Two boats evaporate different materials side by side in a vacuum chamber, and a quartz crystal measures each one. We need a screen that hides each boat from the other's crystal but lets both boats see the whole sample.

From the middle of the chamber floor:
- Boats: 45 left and right, 32 high, 90 long front to back. The cup in each is 12 wide and 26 long.
- Crystals: 74 left and right, 96 in front, 279 high, each behind an opening 8 across.
- Sample: turns 332 above the floor, with its corners 42 from the axis.
- Floor threads: two M4, 7.5 deep, 14 to the right, 60 in front and behind.
- Copper arms, 24 to 32 high, come within 25 of the middle. Shutters, 74 high, come within 17.

The boats reach 1500 °C. Nothing loads the screen. It comes out for cleaning through a door opening of 220 x 304. Make 30 a year.

The height follows from two sight lines. From a cup's outer edge to the other boat's crystal, the line crosses the middle at up to 136 (32 + 247 x 51/121). From a cup's inner edge to the sample's far corner, it crosses at 176 (32 + 300 x 39/81). A screen 150 high blocks the first and leaves the second free.

It is 180 long, so it reaches well past the boats' ends and past the lines to the crystals, which cross the middle up to 50 in front.

One piece of 1.5 mm 304 sheet, laser-cut and folded once, is enough because nothing loads it. 304 stands the heat and can be cleaned for vacuum. The upright is centred between the boats and clears the shutters by 16. The foot reaches 22 to the right, 3 short of the copper arms, and has two 4.5 holes for the M4 screws, so the screen lifts out for cleaning.

CAD program (FreeCAD, mm):

```python
"""Divider. High enough to hide each boat from the other's crystal, low enough for both to see the whole sample."""

import math

import FreeCAD as App
import Part
from FreeCAD import Vector

UP = Vector(0, 0, 1)
LEFT = Vector(-1, 0, 0)
CLEAR = {3: 3.4, 4: 4.5, 5: 5.5, 6: 6.6, 8: 9}
SHEET = 1.5
DIVIDER_L, DIVIDER_H, DIVIDER_HOLES = 180, 150, [(14, -60), (14, 60)]


def block(x0, x1, y0, y1, z0, z1):
    return Part.makeBox(x1 - x0, y1 - y0, z1 - z0, Vector(x0, y0, z0))


def holes(d, z0, z1, points=((0, 0),)):
    return [Part.makeCylinder(d / 2, z1 - z0, Vector(x, y, z0)) for x, y in points]


def fold(start, out, length, t, leg):
    """A flange bent up, with an inside radius of t, from the edge at start of a sheet that lies on z = 0."""
    root = Vector(*start, 0)
    along = out.cross(UP)
    c = math.sqrt(0.5)

    def at(u, z):
        return root + out * u + UP * z - along * (length / 2)

    edges = [
        Part.Arc(at(0, 0), at(2 * t * c, 2 * t * (1 - c)), at(2 * t, 2 * t)).toShape(),
        Part.makeLine(at(2 * t, 2 * t), at(2 * t, 2 * t + leg)),
        Part.makeLine(at(2 * t, 2 * t + leg), at(t, 2 * t + leg)),
        Part.makeLine(at(t, 2 * t + leg), at(t, 2 * t)),
        Part.Arc(at(t, 2 * t), at(t * c, 2 * t - t * c), at(0, t)).toShape(),
        Part.makeLine(at(0, t), at(0, 0)),
    ]
    return Part.Face(Part.Wire(edges)).extrude(along * length)


divider = block(1.5 * SHEET, 22, -DIVIDER_L / 2, DIVIDER_L / 2, 0, SHEET)
divider = divider.fuse(fold((1.5 * SHEET, 0), LEFT, DIVIDER_L, SHEET, DIVIDER_H - 2 * SHEET)).removeSplitter()
divider = divider.cut(holes(CLEAR[4], 0, SHEET, DIVIDER_HOLES))

result = divider
Part.show(result)
```
